Inside a robot's wrist, a short shaft takes the drive between a bevel gear and a spur gear. Two per robot, 120 a year.

Measured along the shaft from the point where the bevel pair's axes cross:

- bevel gear, 15 mm bore, from 15 to 28 mm;
- two ball bearings, 17 mm bore and 10 mm wide, at 28 to 38 and 98 to 108 mm;
- spur gear, 15 mm bore, from 108 to 134 mm;
- a fixed cover at 138 mm.

Both gears have keyways for a 5 x 5 x 12 mm key. The shaft turns at up to 3,700 rpm and passes 22 N m at peak, in both directions, with many reversals. It runs in an oil room. The gears must not creep along the shaft, as that would change the bevel's mesh.

Peak torque puts 16 x 22,000 / (π x 15³) = 33 MPa into the 15 mm ends. That leaves room for the keyseats and for bending by the overhung bevel, in heat-treated 42CrMo4.

Reversals would hammer a loose key. Both gear seats are therefore 0.02 mm oversize, so the hubs shrink on, and the key only backs the fit. Its seat is 3 mm deep. The bearing seats are 0.01 mm tight.

The 17 mm part runs from 28 to 108 mm, exactly to the bearings' outer faces, so each gear's hub stops there. A circlip groove at each end, 14.3 mm in diameter, keeps the gear from leaving. The shaft ends at 137 mm, 1 mm short of the cover. After turning and keyseating, all seats are ground in line, which keeps both meshes true.

CAD program (FreeCAD, mm):

```python
"""Cross shaft."""

import FreeCAD as App
import Part
from FreeCAD import Vector

X, Y, Z = Vector(1, 0, 0), Vector(0, 1, 0), Vector(0, 0, 1)
LEAD_IN = 0.5  # chamfer on the shaft's ends, and on steps more than 1.2 mm high; the 17 mm part's are lower and get none
TIGHT = 0.01
HUB_FIT = 0.02

KEY = (5, 5, 12)
KEY_SEAT = {15: 3, 32: 2.5, 50: 2.5}
CROSS_SHAFT = ((15 + HUB_FIT, 12, 28), (17 + TIGHT, 28, 108), (15 + HUB_FIT, 108, 137))
CROSS_GROOVES = ((14.3, 13.9, 15), (14.3, 134, 135.1))
CROSS_KEYS = ((15, 21.5), (15, 125))


def spun(profile):
    """Revolves a closed profile of (radius, z)."""
    points = [Vector(r, 0, z) for r, z in profile]
    face = Part.Face(Part.makePolygon(points + points[:1]))
    return face.revolve(Vector(0, 0, 0), Z, 360)


def stepped(steps):
    """The (radius, z) line of turned steps, with the ends broken."""
    line = []
    for d, z0, z1 in steps:
        line += [(d / 2, z0), (d / 2, z1)]
    (r0, z0), (r1, z1) = line[0], line[-1]
    return [
        (r0 - LEAD_IN, z0),
        (r0, z0 + LEAD_IN),
        *line[1:-1],
        (r1, z1 - LEAD_IN),
        (r1 - LEAD_IN, z1),
    ]


def key_slot(d, z):
    x = d / 2 - KEY_SEAT[d]
    r = KEY[0] / 2
    h = KEY[2] / 2 - r
    a, b = Vector(x, -r, z - h), Vector(x, -r, z + h)
    c, e = Vector(x, r, z + h), Vector(x, r, z - h)
    plan = Part.Wire([
        Part.LineSegment(a, b).toShape(),
        Part.Arc(b, Vector(x, 0, z + h + r), c).toShape(),
        Part.LineSegment(c, e).toShape(),
        Part.Arc(e, Vector(x, 0, z - h - r), a).toShape(),
    ])
    return Part.Face(plan).extrude(X * KEY[1])


line = stepped(CROSS_SHAFT)
shaft = spun([(0, line[0][1]), *line, (0, line[-1][1])])

for d, z0, z1 in CROSS_GROOVES:
    shaft = shaft.cut(spun([(d / 2, z0), (d, z0), (d, z1), (d / 2, z1)]))

for d, z in CROSS_KEYS:
    shaft = shaft.cut(key_slot(d, z))

result = shaft.removeSplitter()
Part.show(result)
```
